We hang the solder-wire feed on the soldering iron itself, and this part makes the connection. It must turn to any angle round the iron and lock there, and carry an arm on a pivot that locks too.

On the iron is a brass neck of 9.97 mm diameter with 1.3 mm of wall; 10.5 mm of its length is free, between a 20 mm nut in front and a ring behind. The arm is a steel strip 6.6 mm wide and 4 mm thick with 3.5 mm holes. Its pivot stands 27 mm from the iron's axis, at right angles to it, and the arm is set at 45 to 67 degrees from the line between iron and pivot. One head uses the part upside down. Each lock must hold 0.5 N m, and each is worked with a hex key. 400 a year.

Both locks rely on friction, and the part must work either way up, so it is a split ring with a fork on the opposite side. It is milled from 11SMnPb30 and nickelled; steel gives strong M3 threads in short lengths.

The ring is 7 mm wide, 14 mm outside and 10 mm in the bore. Its 1.1 mm slit is closed by one M3 screw 10.3 mm from the axis. Holding 0.5 N m at 5 mm radius takes 100 N of friction, about 330 N of grip on each half. The bore bears all round, which suits the thin neck.

The lug is 10 mm high. A slot of 4.05 mm makes two legs of about 3 mm each: the upper has a clear hole, the lower the thread. The screw pinches the arm on both faces. The slot starts 15 mm from the iron's axis, and the part's ends are rounded. There is also a 4 mm hole through the fork.

The model, in FreeCAD:

```python
"""Arm collar. Its origin is on the iron's axis, which runs along y."""

import FreeCAD as App
import Part
from FreeCAD import Vector

CLEAR = {2.5: 2.9, 3: 3.4}  # clearance holes
COLLAR_D, COLLAR_W, COLLAR_BORE, COLLAR_BLEND, COLLAR_SLIT = 14, 7, 10, 1.5, 1.1
LUG_H, LUG_X, SPARE_X, PINCH_X, FORK_ROOT, FORK_W = 10, 27, 21, -10.3, 15, 4.05

Y = Vector(0, 1, 0)
Z = Vector(0, 0, 1)
r = COLLAR_W / 2

collar = Part.makeCylinder(COLLAR_D / 2, COLLAR_W, Vector(0, -r, 0), Y)
bar = Part.makeBox(3 * LUG_X, COLLAR_W, LUG_H, Vector(-1.5 * LUG_X, -r, -LUG_H / 2))
collar = collar.fuse(bar).removeSplitter()
# the four inner corners between the ring and the bar
corners = [
    e for e in collar.Edges
    if abs(e.CenterOfMass.x) < COLLAR_D and abs(abs(e.CenterOfMass.z) - LUG_H / 2) < 0.001
]
collar = collar.makeFillet(COLLAR_BLEND, corners)

# round ends, seen from above
z = -COLLAR_D
slot = Part.Wire([
    Part.LineSegment(Vector(PINCH_X, -r, z), Vector(LUG_X, -r, z)).toShape(),
    Part.Arc(Vector(LUG_X, -r, z), Vector(LUG_X + r, 0, z), Vector(LUG_X, r, z)).toShape(),
    Part.LineSegment(Vector(LUG_X, r, z), Vector(PINCH_X, r, z)).toShape(),
    Part.Arc(Vector(PINCH_X, r, z), Vector(PINCH_X - r, 0, z), Vector(PINCH_X, -r, z)).toShape(),
])
collar = collar.common(Part.Face(slot).extrude(Vector(0, 0, 2 * COLLAR_D)))

collar = collar.cut(Part.makeCylinder(COLLAR_BORE / 2, 2 * COLLAR_W, Vector(0, -COLLAR_W, 0), Y))
# fork and slit
collar = collar.cut(Part.makeBox(LUG_X, 2 * COLLAR_W, FORK_W, Vector(FORK_ROOT, -COLLAR_W, -FORK_W / 2)))
collar = collar.cut(Part.makeBox(LUG_X, 2 * COLLAR_W, COLLAR_SLIT, Vector(-LUG_X, -COLLAR_W, -COLLAR_SLIT / 2)))
# screw holes, with clearance in the upper half
for x in (PINCH_X, LUG_X):
    collar = collar.cut(Part.makeCylinder(CLEAR[3] / 2, LUG_H, Vector(x, 0, 0), Z))
    collar = collar.cut(Part.makeCylinder(3 / 2, 2 * LUG_H, Vector(x, 0, -LUG_H), Z))
collar = collar.cut(Part.makeCylinder(4 / 2, 2 * LUG_H, Vector(SPARE_X, 0, -LUG_H), Z))

result = collar
Part.show(result)
```
